- The floor of a rotary unit's housing: it stands on two supports and carries an upright bulkhead with spindle and motor.
- Datum: table centre in x and y, this part's underside in z.
- Supports: heads at x ±67, from y −56 to 4, with M5 threads at y −46 and −26 and a 4 mm dowel at y −36.
- Bulkhead: 8 mm thick, centred on y −4, M4 threads in its foot at x −82, −35, 35 and 148, dowels at x −58 and 110.
- Sheet covers around: inner faces at x −89.8 and 166.8, y −66.8 and 40.8, inside corner radius 13.8. Their two rear M3 screws are at x ±24, z 4.
- Home sensor: two M3 screws at x 13, y 25.1 and 32.1.
- Worst load: 650 N along y, 52 mm above the underside.
- 200 a year.

The bulkhead stands 32 mm behind the supports' dowels, so this plate has to carry a tilting load from one to the other. The worst is 650 × 0.052 = 34 N m. If a 60 mm strip works at each support, 8 mm of 6061 sees 34,000 / (120 × 8² / 6) ≈ 27 MPa, which is low.

Eight millimetres also lets the M4 heads for the bulkhead sink into the underside with 3.6 mm left beneath them, and gives the M3 threads in the rear edge enough metal.

The plate fills the covers' outline with 0.5 mm of play at front and sides. It meets the rear cover directly, because the screws pull there. Its corners have 15 mm radius, so they clear the sheet's bends.

The M5 screws go in from above, in front of the bulkhead, before the housing is closed. Reamed holes for the dowels at supports and bulkhead keep the spindle square to the table. It is milled and anodised.

The part in CadQuery (millimetres):

```python
"""R floor."""

import cadquery as cq


def both(a):
    return -a, a


def grid(us, vs):
    return [(u, v) for u in us for v in vs]


PITCH = {3: 0.5, 4: 0.7, 5: 0.8, 6: 1, 8: 1.25}  # ISO 261 coarse
TAP_DRILL = {3: 2.5, 4: 3.3, 5: 4.2, 6: 5, 8: 6.8}
CLEAR = {3: 3.4, 4: 4.5, 5: 5.5, 6: 6.6, 8: 9}  # ISO 273 medium
SINK = {3: (6.5, 3.4), 4: (8, 4.4), 5: (10, 5.4), 6: (11, 6.4), 8: (15, 8.4)}  # DIN 974 counterbores
SHEET = 1.2
SEAM = 0.5
LEAD_IN = 0.5
DOWEL = 4
SENSOR_HOLES = grid([13], both(3.5))  # EE-SX674, from its light beam
WEB_LOW = -18
SUPPORT_X = 67
SUPPORT_HEADS = (-46, -26)
SUPPORT_DOWELS = (-36, -2)
BULKHEAD_DOWELS = (-58, 110)
R_FLOOR_T = 8
HOUSING_X = (-91, 168)
HOUSING_Y = (-68, 42)
HOUSING_R = 15
BULKHEAD_Y = -8
BULKHEAD_T = 8
BULKHEAD_FEET = (-82, -35, 35, 148)
PULLEY_HUB_END = 18
R_SENSOR_Y = BULKHEAD_Y - WEB_LOW + PULLEY_HUB_END + SHEET / 2
R_COVER_REAR_SCREW = 24

INSIDE_X, INSIDE_Y = [(low + SHEET, high - SHEET) for low, high in (HOUSING_X, HOUSING_Y)]
BULKHEAD_MID = BULKHEAD_Y + BULKHEAD_T / 2
R_SENSOR_SCREWS = [(x, R_SENSOR_Y + y) for x, y in SENSOR_HOLES]

x0, x1 = INSIDE_X[0] + SEAM, INSIDE_X[1] - SEAM
y0, y1 = INSIDE_Y[0] + SEAM, INSIDE_Y[1]
sink_d, sink_depth = SINK[4]
feet = grid(BULKHEAD_FEET, [BULKHEAD_MID])
dowels = grid(both(SUPPORT_X), SUPPORT_DOWELS[:1]) + grid(BULKHEAD_DOWELS, [BULKHEAD_MID])

floor = (
    cq.Workplane("XY")
    .moveTo((x0 + x1) / 2, (y0 + y1) / 2)
    .rect(x1 - x0, y1 - y0)
    .extrude(R_FLOOR_T)
    .edges("|Z")
    .fillet(HOUSING_R)
    .pushPoints(grid(both(SUPPORT_X), SUPPORT_HEADS))
    .circle(CLEAR[5] / 2)
    .cutBlind(R_FLOOR_T)
    # Counterbored from below
    .pushPoints(feet)
    .circle(CLEAR[4] / 2)
    .cutBlind(R_FLOOR_T)
    .pushPoints(feet)
    .circle(sink_d / 2)
    .cutBlind(sink_depth)
    .pushPoints(R_SENSOR_SCREWS)
    .circle(3 / 2)
    .cutBlind(R_FLOOR_T)
    # Reamed holes with a lead-in
    .pushPoints(dowels)
    .circle(DOWEL / 2)
    .cutBlind(R_FLOOR_T)
    .faces("<Z")
    .edges(cq.selectors.RadiusNthSelector(1))  # the dowel holes, next up from the sensor's
    .chamfer(LEAD_IN)
)

# Tapped holes that end in the drill's point
thread_depth = 8
drill_d = TAP_DRILL[3]
drill_depth = thread_depth + 2 * PITCH[3]
tapped = (
    cq.Workplane("XY", origin=(R_COVER_REAR_SCREW, INSIDE_Y[1], R_FLOOR_T / 2))
    .polyline([
        (0, 0),
        (3 / 2, 0),
        (3 / 2, -thread_depth),
        (drill_d / 2, -thread_depth),
        (drill_d / 2, -drill_depth),
        (0, -drill_depth - 0.3 * drill_d),
    ])
    .close()
    .revolve(360, (0, 0, 0), (0, 1, 0))
)

result = floor.cut(tapped).cut(tapped.mirror("YZ"))
```
